This is the core of a 13 mm drill chuck; every other piece slides, turns or wedges on it. Sizes are in mm, with z rearward from the nose face.

- Three 7.86 round jaws, 120° apart, slide at 15° to the axis. Their axes lie 3.15 off centre at z = 0 and spread rearward.
- A split nut, 24.7 bore and 35.94 outside, turns at z = 24.85 to 33.45 and pushes rearward with up to 5.5 kN.
- A gear ring passes over the nose from the front with a 30.8 bore. Its 36.48 bore runs at z = 33.5 to 37.5.
- A sleeve's 22 hole runs at z = 58 to 59.
- A key enters radially at z = 17, midway between jaws, at three places: 6 pilot reaching 9.6 from the axis, shoulder seating at 15.25.
- Rear socket: B16, 15.733 × 24, for an arbor that is drifted out from the front.
- Shanks to 13 enter 25 deep.
- Each jaw presses outward with 5 kN.
- 30,000 a year.

Sliding jaws, a loaded thrust face and key holes all need hard surfaces over a tough core, so the body is turned from 16MnCr5 and case-hardened. The 7.9 mm jaw bores leave 0.04 mm of play. They are drilled from the rear while the nose is solid; groove and tool bore follow.

The nut's groove has a 23 mm floor and is 8.7 mm wide, for 0.1 mm of end play. Behind it, the 36.4 mm flange takes the thrust on its face and carries the gear ring on its rim. Over the jaw bores its chamfered rear edge is only 0.6 mm thick.

The 21.85 mm boss guides the sleeve. The socket's floor lies 26 mm in, so a 24 mm stub seats on its taper, and a 6 mm hole lets the drift through. The tool bore is 13.5 × 27.5 mm. Key holes are 6.1 mm and blind, 0.25 mm deeper than the pilot reaches.

CAD program (FreeCAD, mm):

```python
"""Body."""

from math import radians, tan
import FreeCAD as App
import Part
from FreeCAD import Vector

EDGE = 0.3  # broken edges
LEAD_IN = 0.5
FACE_D, NOSE_D = 24.2, 30.5
CONE_LENGTH, NOSE_LENGTH = 5.4, 22.3
NECK_D, NECK_END = 29.9, 24.8  # guides the jaws on under the gear ring
GROOVE_D, GROOVE_FILLET = 23, 0.5
FLANGE_D, FLANGE_FRONT, FLANGE_BACK = 36.4, 33.5, 37.5  # the thrust flange; the gear ring runs on its rim
BOSS_D, BOSS_FILLET, BODY_LENGTH = 21.85, 1, 62.5  # the back of the sleeve runs on the boss
TOOL_BORE, TOOL_DEPTH = 13.5, 27.5
DRIFT_HOLE = 6  # for knocking the arbor out
KEY_Z, KEY_HOLE, KEY_HOLE_MOUTH = 17, 6.1, 7.2
KEY_HOLE_DEPTH = 5.9
B16_D = 15.733
B16_TAPER = 1 / 20.02
SOCKET_FLOOR, SOCKET_RELIEF_D, SOCKET_RELIEF = 36.5, 14.9, 1.5
JAW_ANGLE, JAW_BORE = 15, 7.9
JAW_OFFSET = 3.15  # from the chuck's axis to a jaw's, at the face of the nose
JAW_AXIS = App.Placement(Vector(JAW_OFFSET, 0, 0), App.Rotation(Vector(0, 1, 0), JAW_ANGLE))
ORIGIN, AXIS = Vector(0, 0, 0), Vector(0, 0, 1)


def b16(z):
    return B16_D + (z - BODY_LENGTH) * B16_TAPER


def cone_depth(d, angle=140):
    return d / 2 / tan(radians(angle / 2))


def corners(shape, *points):
    """The circular edges of the given radii and heights."""
    circles = [e for e in shape.Edges if isinstance(e.Curve, Part.Circle)]
    return [e for e in circles
            if any(abs(e.Curve.Radius - r) < 1e-4 and abs(e.Curve.Center.z - z) < 1e-4 for r, z in points)]


nose, neck, flange, boss, taper_end = NOSE_D / 2, NECK_D / 2, FLANGE_D / 2, BOSS_D / 2, SOCKET_FLOOR + SOCKET_RELIEF
section = [
    (TOOL_BORE / 2 + EDGE, 0), (FACE_D / 2, 0), (nose, CONE_LENGTH), (nose, NOSE_LENGTH), (neck, NOSE_LENGTH), (neck, NECK_END),
    (GROOVE_D / 2, NECK_END), (GROOVE_D / 2, FLANGE_FRONT),
    (flange - EDGE, FLANGE_FRONT), (flange, FLANGE_FRONT + EDGE),
    (flange, FLANGE_BACK - EDGE), (flange - EDGE, FLANGE_BACK),
    (boss, FLANGE_BACK), (boss, BODY_LENGTH - LEAD_IN), (boss - LEAD_IN, BODY_LENGTH),
    (B16_D / 2 + EDGE, BODY_LENGTH), (b16(BODY_LENGTH - EDGE) / 2, BODY_LENGTH - EDGE),
    (b16(taper_end) / 2, taper_end), (SOCKET_RELIEF_D / 2, taper_end),
    (SOCKET_RELIEF_D / 2, SOCKET_FLOOR), (DRIFT_HOLE / 2, SOCKET_FLOOR),
    (DRIFT_HOLE / 2, TOOL_DEPTH + cone_depth(TOOL_BORE - DRIFT_HOLE)), (TOOL_BORE / 2, TOOL_DEPTH),
    (TOOL_BORE / 2, EDGE),
]
profile = Part.makePolygon([Vector(r, 0, z) for r, z in section + section[:1]])
body = Part.Face(profile).revolve(ORIGIN, AXIS, 360)
body = body.makeFillet(BOSS_FILLET, corners(body, (boss, FLANGE_BACK)))
body = body.makeFillet(GROOVE_FILLET, corners(body, (GROOVE_D / 2, NECK_END), (GROOVE_D / 2, FLANGE_FRONT)))

jaw_bore = Part.makeCylinder(JAW_BORE / 2, 2 * BODY_LENGTH, Vector(0, 0, -BODY_LENGTH)).transformed(JAW_AXIS.toMatrix())
for angle in (0, 120, 240):
    body = body.cut(jaw_bore.rotated(ORIGIN, AXIS, angle))

inward = Vector(-1, 0, 0)
mouth = KEY_HOLE_MOUTH / 2 + 1  # the 90 degree countersink, carried on 1 mm outside the nose
key_hole = Part.makeCylinder(KEY_HOLE / 2, KEY_HOLE_DEPTH, Vector(nose, 0, KEY_Z), inward).multiFuse([
    Part.makeCone(mouth, 0, mouth, Vector(nose + 1, 0, KEY_Z), inward),
    Part.makeCone(KEY_HOLE / 2, 0, cone_depth(KEY_HOLE, 118), Vector(nose - KEY_HOLE_DEPTH, 0, KEY_Z), inward),
])
for angle in (60, 180, 300):
    body = body.cut(key_hole.rotated(ORIGIN, AXIS, angle))

result = body
Part.show(result)
```
